Close the mouth of a pool robot's filter basket so that water passes and debris above 180 microns doesn't. The mouth lies at a 24° tilt. In its plane the opening is 111 × 242 mm and the rim 121 × 250 mm. On each short side, an apron 32 mm long hangs 16 mm down from the rim, stands 2 mm proud of the basket's wall, and has a lower edge undercut by 12°. About 24 mm of room is left over the middle of the rim; the robot's own lid presses on the front and back edges. Users lift the basket out by this closure with 20 N of wet debris in it, then open it with wet fingers and no tools. 20,000 a year.

A woven cloth does the filtering, so the rest is a frame for it. Polypropylene is injection moulded over a 94 × 220 mm cloth on the underside. Bars divide it into eight windows, so no pane is wider than 50 mm.

The plate is 2.2 mm thick and covers the rim. A 4 mm spigot below it centres it in the opening and keeps debris from the joint.

A fin along the middle is the handle. It stands 23 mm high, as much as the room allows, and stiffens the frame across its long span.

Two catches, 20 mm wide, hook under the aprons by about 1.7 mm. Lifting 20 N puts 10 N on each, and the 12° undercut draws them further in. Their tips stand 246 mm apart and pass the 250 mm rim, so each bends out by 2.1 mm. Polypropylene bears the repeated bending: an arm 2 mm thick and 16 mm long strains by 1.5 × 2 × 2.1/16², or 2.5%. Each arm runs on below its hook as a finger tab. Windows above the hooks let the mould form them without slides.

The part in FreeCAD (millimetres):

```python
"""Basket lid."""

from math import cos, radians, tan

import FreeCAD as App
import Part
from FreeCAD import Vector

SIDES = (-1, 1)
DRAFT = 0.6
BASKET_X, BASKET_Y, BASKET_Z, BASKET_WALL, BASKET_DRAFT = (-141.0, -41.0), 120.0, 42.0, 2.2, 1.5
BASKET_TOP = 160.0
BASKET_TILT = 24.0
MESH_T = 0.5


def slope(angle):
    return tan(radians(angle))


def ring(points):
    """A closed outline."""
    points = [Vector(*p) for p in points]
    return Part.makePolygon(points + points[:1])


def oblong(x0, x1, y0, y1, z, r=0.0, inset=0.0):
    x0, x1, y0, y1 = x0 + inset, x1 - inset, y0 + inset, y1 - inset
    if not r:
        return ring([(x0, y0, z), (x1, y0, z), (x1, y1, z), (x0, y1, z)])
    r = max(r - inset, 0.3)
    up = Vector(0, 0, 1)
    return Part.Wire([
        Part.makeLine(Vector(x0 + r, y0, z), Vector(x1 - r, y0, z)),
        Part.makeCircle(r, Vector(x1 - r, y0 + r, z), up, 270, 360),
        Part.makeLine(Vector(x1, y0 + r, z), Vector(x1, y1 - r, z)),
        Part.makeCircle(r, Vector(x1 - r, y1 - r, z), up, 0, 90),
        Part.makeLine(Vector(x1 - r, y1, z), Vector(x0 + r, y1, z)),
        Part.makeCircle(r, Vector(x0 + r, y1 - r, z), up, 90, 180),
        Part.makeLine(Vector(x0, y1 - r, z), Vector(x0, y0 + r, z)),
        Part.makeCircle(r, Vector(x0 + r, y0 + r, z), up, 180, 270),
    ])


def pad(x0, x1, y0, y1, z0, z1, draft=0.0, r=0.0):
    """A block of these sizes at z0 that narrows toward z1, which may lie below."""
    (x0, x1), (y0, y1) = sorted((x0, x1)), sorted((y0, y1))
    if not draft and not r:
        return Part.makeBox(x1 - x0, y1 - y0, abs(z1 - z0), Vector(x0, y0, min(z0, z1)))
    return Part.makeLoft([oblong(x0, x1, y0, y1, z0, r), oblong(x0, x1, y0, y1, z1, r, abs(z1 - z0) * slope(draft))], True, True)


def across(outline, y0, y1):
    """A side view, as (x, z) corners, drawn from y0 to y1."""
    return Part.Face(ring([(x, y0, z) for x, z in outline])).extrude(Vector(0, y1 - y0, 0))


def lengthwise(half, x0=-250.0, x1=250.0):
    """An end view, given by its (y, z) corners on one side, drawn along x."""
    outline = ring([(x0, y, z) for y, z in half] + [(x0, -y, z) for y, z in half[::-1]])
    return Part.Face(outline).extrude(Vector(x1 - x0, 0, 0))


def both(shape):
    return [shape, shape.mirror(Vector(0, 0, 0), Vector(0, 1, 0))]


BASKET_MID = sum(BASKET_X) / 2
BASKET_CATCH, CATCH_DROP, CATCH_BARB, CATCH_UNDERCUT, APRON, FIN_H = 10.0, 16.0, 2.6, 12.0, 2.0, 23.0
RIM_Y = BASKET_Y + APRON + (BASKET_TOP - BASKET_Z) * slope(BASKET_DRAFT)


def basket_rim():
    """The basket's tilted mouth."""
    return App.Placement(Vector(BASKET_MID, 0, BASKET_TOP), App.Rotation(Vector(0, 1, 0), -BASKET_TILT))


def basket_body(inset, z0=BASKET_Z):
    return Part.makeLoft([oblong(*BASKET_X, -BASKET_Y, BASKET_Y, z, 6, inset - (z - BASKET_Z) * slope(BASKET_DRAFT)) for z in (z0 + max(inset, 0), 200)], True, True)


TOP_MESH = (47.0, 110.0)


def make_top_mesh():
    """Woven 180 micron cloth."""
    return pad(-TOP_MESH[0], TOP_MESH[0], -TOP_MESH[1], TOP_MESH[1], 0, MESH_T)


def catch_z(y):
    """The holding face of the basket lid's catches, in the frame of the rim: it is undercut, so that the load draws them in."""
    return -CATCH_DROP + (RIM_Y - y) * slope(CATCH_UNDERCUT)


def basket_lid_windows():
    spans = [(-TOP_MESH[1] + 4 + 54.25 * k, -TOP_MESH[1] + 53.25 + 54.25 * k) for k in range(4)]
    return [pad(s * 6, s * (TOP_MESH[0] - 4), y0, y1, MESH_T, 4) for s in SIDES for y0, y1 in spans]


def make_basket_lid():
    """A mesh frame with a spigot, two springy catches with finger tabs, and a fin to lift by. The robot's own lid, when shut, bears on its front and back edges."""
    x, y = (BASKET_X[1] - BASKET_MID + (BASKET_TOP - BASKET_Z) * slope(BASKET_DRAFT)) / cos(radians(BASKET_TILT)), RIM_Y + 0.5
    tip, z = y - CATCH_BARB, catch_z(y) - 0.15

    lid = pad(-x - 1.5, x + 2.5, -y, y, 0, BASKET_WALL, 1, 7)

    body = basket_body(BASKET_WALL + 0.3).transformed(basket_rim().inverse().toMatrix())
    spigot = pad(-x + 3.6, x - 4.6, -y + 4, y - 4, 0.1, -4, 2, 10).common(body)
    spigot = spigot.cut(pad(-x + 5.4, x - 6.4, -y + 7.2, y - 7.2, 1, -5, -1, 8))
    lid = lid.fuse(spigot).removeSplitter()

    fin = across([(-1.3, 2), (1.3, 2), (1.05, FIN_H), (-1.05, FIN_H)], -y, y)
    fin = fin.common(lengthwise([(y - 5, 0), (y - 8, 6), (42, 11), (30, FIN_H + 1)]))
    lid = lid.fuse(fin).removeSplitter()

    section = ((y, 1), (y + 2.3, 1), (y + 1.5, z - 9), (y + 0.3, z - 9), (y - 0.1, z - 4.5), (tip, catch_z(tip) - 1), (tip, catch_z(tip) - 0.15), (y - 0.18, catch_z(y - 0.18) - 0.15))
    hook = Part.Face(ring([(-BASKET_CATCH, v, w) for v, w in section])).extrude(Vector(2 * BASKET_CATCH, 0, 0))

    lid = lid.fuse(both(pad(-BASKET_CATCH - 8, BASKET_CATCH + 8, y - 7.5, y + 2.8, 0, 4, 1))).removeSplitter()  # stiff roots

    slots = both(pad(-BASKET_CATCH - 0.6, BASKET_CATCH + 0.6, tip - 0.5, y - 0.02, -1, 10, -DRAFT))
    lid = lid.cut(basket_lid_windows() + [make_top_mesh()] + slots).removeSplitter()

    hook = hook.common(pad(-BASKET_CATCH, BASKET_CATCH, y - 5, y + 5, 1, z - 10, DRAFT))
    return lid.fuse(both(hook)).removeSplitter()


result = make_basket_lid()
Part.show(result)
```
